This part holds the battery under a toy drone's body, and parents remove it to change the cell. Datum: the centre of the cell's top, level with the floor of the frame's recess. Sizes in mm.

- The cell measures 25 × 37 × 7.5, with its length along y. It weighs 12.5 g, warms in use and may swell. A soft pad, about 2 thick when squeezed, lies under it.
- The frame has a recess 30 wide and 1 deep round the opening, with side seats 4.1 wide. M1.6 threads lie at (±16.2, 0), starting 2.9 above the datum.
- The bought screws have a neck of 1.0 diameter, 3.6 long, under the head. They must stay with this part when undone.
- It comes out through a round opening of 67.
- In a fall the cell pushes with up to 15 N in any direction.
- 200,000 a year.

A thin tub that stops a 15 N blow needs a tough plastic, so it is PA6, with walls of 0.65 mm and 1° of draft.

The tub is 28 × 39.6 mm outside and 10.2 mm deep. Inside, that leaves at least 0.5 mm round the cell, and 2.05 mm below it for the pad. Corners of only 2 mm let the cell's ends meet flat walls.

A flange 1 mm thick lies in the frame's recess, and an ear on each side takes a screw. The ear's hole is 1.3 mm. The M1.6 thread is wound through it once and cuts its way; after that the 1 mm neck turns freely and the thread cannot drop back out. The part measures 36 mm across the ears and 40 mm along the cell, so it passes the 67 mm opening.

Four slots of 15 × 1.4 mm near the ends of the floor let warm air out.

The model, in CadQuery:

```python
"""Battery cover. The brief's datum lies at z = FLOOR_Z, and the tub hangs below it."""

import math
import cadquery as cq

FLOOR_Z = -5.4
COVER_SCREW_X = 16.2
COVER_EAR_D = 3.8
COVER_W, COVER_BOTTOM, COVER_DRAFT = 28, -15.6, 1
COVER_L, COVER_CORNER, COVER_WALL = 39.6, 2, 0.65  # the cell has room all round, and its ends meet flat walls
COVER_FLANGE_W, COVER_FLANGE_L, COVER_FLANGE_T = 29.6, 31, 1
COVER_VENTS, COVER_VENT_L, COVER_VENT_W = (-16, -13, 13, 16), 15, 1.4
EAR_HOLE_D = 1.3


def lean(height, degrees):
    return abs(height) * math.tan(math.radians(degrees))


def cover_tub(wall):
    """The battery's tub, or with a wall the room inside it."""
    sections = []
    for z in (COVER_BOTTOM + wall, FLOOR_Z):
        inset = wall + lean(z - FLOOR_Z, COVER_DRAFT)
        section = (
            cq.Sketch()
            .rect(COVER_W - 2 * inset, COVER_L - 2 * inset)
            .vertices()
            .fillet(COVER_CORNER - inset)
        )
        sections.append(section.moved(cq.Location(cq.Vector(0, 0, z))))
    return (
        cq.Workplane("XY")
        .placeSketch(*sections)
        .loft(ruled=True)
        .faces("<Z")
        .edges()
        .fillet(1.4 - wall)
    )


# flange and ears lie in the frame's rim
flange = (
    cq.Workplane("XY", origin=(0, 0, FLOOR_Z))
    .rect(COVER_FLANGE_W, COVER_FLANGE_L)
    .extrude(-COVER_FLANGE_T)
    .edges("|Z")
    .fillet(0.5)
)
ears = (
    cq.Workplane("XY", origin=(0, 0, FLOOR_Z))
    .slot2D(2 * COVER_SCREW_X + COVER_EAR_D, COVER_EAR_D)
    .pushPoints([(-COVER_SCREW_X, 0), (COVER_SCREW_X, 0)])
    .circle(EAR_HOLE_D / 2)
    .extrude(-COVER_FLANGE_T)
)
vents = (
    cq.Workplane("XY", origin=(0, 0, COVER_BOTTOM))
    .pushPoints([(0, y) for y in COVER_VENTS])
    .slot2D(COVER_VENT_L, COVER_VENT_W)
    .extrude(COVER_WALL)
)

cover = (
    cover_tub(0)
    .union(flange)
    .union(ears)
    .cut(cover_tub(COVER_WALL))
    .cut(vents)
)

result = cover
```
